- Upper jaw for one end of a drive belt, hung under a slide's carriage. It moves lengthwise to tension the belt.
- Datum: middle of its top face, which slides on the carriage; mm.
- Two M3 screws come down at (0, ±10.5) and draw a toothed lower jaw, 18 × 26, against it. That jaw's flat face must end at z −9.2; its ribs stand 1.3 higher.
- Belt: 15 wide, back 1.18 thick, to be squeezed to 1.0.
- A fixed block faces it at x −13. An M3 × 30 screw at y 0, z −3.3 pulls toward the block, its head at the far end. An M3 × 20 jam screw at y −5, same height, pushes against it.
- Belt pull: 55 N set, 103 N at most.
- The channel round it is 28 wide.
- 800 a year.

Holes in two directions and one shallow channel make this a milled block. 6061-T6 holds the M3 thread and keeps the jaw stiff.

It matches the lower jaw at 18 × 26 mm and is 9.2 mm high, which leaves 1 mm to the surrounding channel on each side. The belt channel underneath is 16 mm wide and 2.3 mm deep: 1.3 mm for the ribs and 1.0 mm for the squeezed back. The two 5 mm legs beside it stop the lower jaw, so the squeeze doesn't depend on how hard the screws are turned.

The tension screw passes through a 3.4 mm clear hole, so its head pulls the pad along. Beside it, the jam screw's way is threaded for only the last 7 mm toward the fixed block; the rest is opened to 3.4 mm. Both ways are drilled in a jig and stay 1.9 mm above the belt channel.

The model, in FreeCAD:

```python
"""Sliding pad. The tension screw pulls it toward the block, and the jam screw beside it pushes back."""

import math
import FreeCAD as App
import Part
from FreeCAD import Vector

M3 = 3
M3_CLEAR = 3.4
BLOCK_R = 1
AXIS_Z = 31
PITCH = 3
TEETH = 24
BELT_LAND = 0.38
PITCH_R = TEETH * PITCH / (2 * math.pi)
GROOVE_DEEP = 1.3
PLATE_Z = 50
SLIDING_SCREWS = [(0, -10.5), (0, 10.5)]
SLIDING_RIBS = 6
CLAMP_W = 26
CLAMP_T = 6
SLIDING_CHANNEL = 16
BELT_GAP = 1
TENSION_DOWN = 3.3
JAM_Y = -5
JAM_TAPPED = 7
CLAMP_Z = round(AXIS_Z + PITCH_R - BELT_LAND, 1) - CLAMP_T
PAD_T = round(PLATE_Z - CLAMP_Z - CLAMP_T + GROOVE_DEEP, 1)


def belt_pad(ribs, screws, channel):
    """It hangs under the carriage plate. The belt is pushed into its channel while the lower jaw hangs 1.8 mm low on its screws, which then draw it tight against the two legs."""
    length = ribs * PITCH
    pad = Part.makeBox(length, CLAMP_W, PAD_T, Vector(-length / 2, -CLAMP_W / 2, -PAD_T))
    pad = pad.makeFillet(BLOCK_R, [e for e in pad.Edges if e.BoundBox.ZLength > PAD_T / 2])
    cuts = [Part.makeBox(length + 2, channel, GROOVE_DEEP + BELT_GAP + 1,
                         Vector(-length / 2 - 1, -channel / 2, -PAD_T - 1))]
    for x, y in screws:
        cuts.append(Part.makeCylinder(M3_CLEAR / 2, PAD_T + 2, Vector(x, y, -PAD_T - 1)))
    return pad.cut(cuts)


half = SLIDING_RIBS * PITCH / 2
pad = belt_pad(SLIDING_RIBS, SLIDING_SCREWS, SLIDING_CHANNEL)
along_x = Vector(1, 0, 0)
pad = pad.cut(Part.makeCylinder(M3_CLEAR / 2, 2 * half + 2, Vector(-half - 1, 0, -TENSION_DOWN), along_x))
pad = pad.cut(Part.makeCylinder(M3 / 2, 2 * half + 2, Vector(-half - 1, JAM_Y, -TENSION_DOWN), along_x))
pad = pad.cut(Part.makeCylinder(M3_CLEAR / 2, 2 * half - JAM_TAPPED + 1,
                                Vector(-half + JAM_TAPPED, JAM_Y, -TENSION_DOWN), along_x))

result = pad.removeSplitter()
Part.show(result)
```
